A battery of 0.79 kg slides sideways into a bay of a small robot and must stay down and in line whatever way up the robot lands. With x along the bay, y outward from the hull and z from the underside of the bay's 1.5 mm floor, all in mm, the pack fills x −7.5 to 63.5, y 4 to 90 and z 4.5 to 51.5. M3 screws come up through the floor at x −19, y 26 and 50. A flat retaining bar crosses the pack's outer end at y 90 and needs an M3 thread at x −17.5, z 22. A motor's side reaches x −26, and the battery's plug needs the top free from x 20. The bay's own wall stands at x 64, along the pack's other side. The job calls for one part that does all this, 200 times a year.

The sheet is 1.5 mm 5052-H32, laser-cut with three bends. Held upside down, the pack weighs only 7.8 N, but a landing multiplies that. The pack tips over the lip's edge and levers on the guide, so its load counts from its middle, 47 mm from the floor screws, and the foot yields beside them at about 90 N (193 MPa × 22.4 mm³ / 47 mm), 12 times the weight. A hard fall can exceed this, so drops upside down with a pack in the bay must confirm the sheet before the batch is cut.

A foot lies on the floor between motor and pack. The wall rises from it beside the battery, and a lip turns over the pack's top as far as x 10, clear of the plug. Wall and lip each leave 0.6 mm, enough for the pack to slide yet not to rattle far. The pack's weight acts at x 28, past the lip's edge, so upside down its far side can sag nearly 3 mm before its rounded edges wedge between the guide and the bay's wall. The guide runs along 68 mm of the pack's depth.

At the outer end a flange 20 mm high turns away from the pack, its face at y 90 in line with the battery's end. The bar can then lie flat on both. Foot and flange have 4.2 mm holes for M3 clinch nuts, because the user opens the bar's screw often and a thread in thin aluminium would wear out.

CAD program (build123d, mm):

```python
"""Battery guide, as it stands on the bay's floor, the tray. The hull's side is y = 0 and outward is -y.

HULL_Y, RAIL_Y, BATTERY_END and GUIDE_Y count outward from the robot's centre plane, 48 mm inside the hull's side.
"""

from collections import namedtuple
from build123d import *

Holes = namedtuple("Holes", "points along d depth kind sink blind", defaults=("clear", 0, False))
PITCH = {2: 0.4, 3: 0.5, 4: 0.7, 5: 0.8}  # metric coarse threads
DOWN = (0, 0, -1)
LEFT = (0, -1, 0)
PAIR = (-1, 1)
HANG = (Align.CENTER, Align.CENTER, Align.MAX)
CLINCH = {3: (4.2, 6.3, 1.5), 4: (5.4, 7.9, 2)}  # self-clinching nuts: hole, body, height
CLINCH_HOLE = CLINCH[3][0]
HULL_Y = 48
TRAY_X = 65.5
TRAY_T = 1.5
RAIL_Y = 86
GUIDE_SCREWS = [(-19, RAIL_Y + s * 12) for s in PAIR]
BATTERY, BATTERY_X, BATTERY_END = (71, 86, 47), 28, 138  # twelve sub-C cells
BAR_X = (-23.5, TRAY_X + 0.5)
BAR_Z = 22
BAR_W = 20
BAR_SCREW_X = -17.5
BATTERY_MAT = (62, 82, 3)  # lifts it over the nuts in the tray
BATTERY_FLOOR = TRAY_T + BATTERY_MAT[2]
GUIDE_FOOT, GUIDE_LIP, GUIDE_Y = -24, 10, (67, BATTERY_END - 2 * TRAY_T)  # it runs out to its flange


def mouths(holes):
    """Where each hole enters, with z pointing out of the metal."""
    return [Plane(p, z_dir=-Vector(holes.along)).location for p in holes.points]


def drill(*groups):
    """Cuts groups of holes from the part being built."""
    for holes in groups:
        with Locations(*mouths(holes)):
            Cylinder(holes.d / 2, holes.depth, align=HANG, mode=Mode.SUBTRACT)
            if holes.blind and holes.kind == "tap":
                Cylinder((holes.d - PITCH[holes.d]) / 2, holes.depth + 3 * PITCH[holes.d], align=HANG, mode=Mode.SUBTRACT)
            if holes.sink:
                Cone(holes.d / 2, holes.sink / 2, (holes.sink - holes.d) / 2, align=HANG, mode=Mode.SUBTRACT)


def upright(y):
    """A plane for side views (x, z) at y; it extrudes toward -y."""
    return Plane.XZ.offset(-y)


def folded(plane, thickness, *line):
    """The section of a bent sheet along its middle line; every inside radius is one thickness."""
    with BuildSketch(plane) as sketch:
        with BuildLine():
            FilletPolyline(*line, radius=1.5 * thickness)
        trace(line_width=thickness)
    return sketch.sketch


def in_tray(points, z):
    """Points given by x and the distance from the centre plane, in a tray, which runs outward along -y."""
    return [(x, HULL_Y - y, z) for x, y in points]


BAR_Y = HULL_Y - BATTERY_END
GUIDE_WALL, GUIDE_TOP = BATTERY_X - BATTERY[0] / 2 - 0.6 - TRAY_T / 2, BATTERY_FLOOR + BATTERY[2] + 0.6 + TRAY_T / 2
GUIDE_NUTS = Holes(in_tray(GUIDE_SCREWS, 2 * TRAY_T), DOWN, CLINCH_HOLE, TRAY_T)
BAR_NUT = Holes([(BAR_SCREW_X, BAR_Y + TRAY_T, BAR_Z)], LEFT, CLINCH_HOLE, TRAY_T)

line = (GUIDE_FOOT, 1.5 * TRAY_T), (GUIDE_WALL, 1.5 * TRAY_T), (GUIDE_WALL, GUIDE_TOP), (GUIDE_LIP, GUIDE_TOP)
with BuildPart() as guide:
    extrude(folded(upright(HULL_Y - GUIDE_Y[0]), TRAY_T, *line), GUIDE_Y[1] - GUIDE_Y[0], LEFT)
    flange = BAR_Y + TRAY_T / 2
    extrude(folded(Plane.XY.offset(BAR_Z), TRAY_T, (GUIDE_WALL, flange + 3 * TRAY_T), (GUIDE_WALL, flange), (BAR_X[0], flange)), BAR_W / 2, both=True)
    drill(GUIDE_NUTS, BAR_NUT)

result = guide.part
```
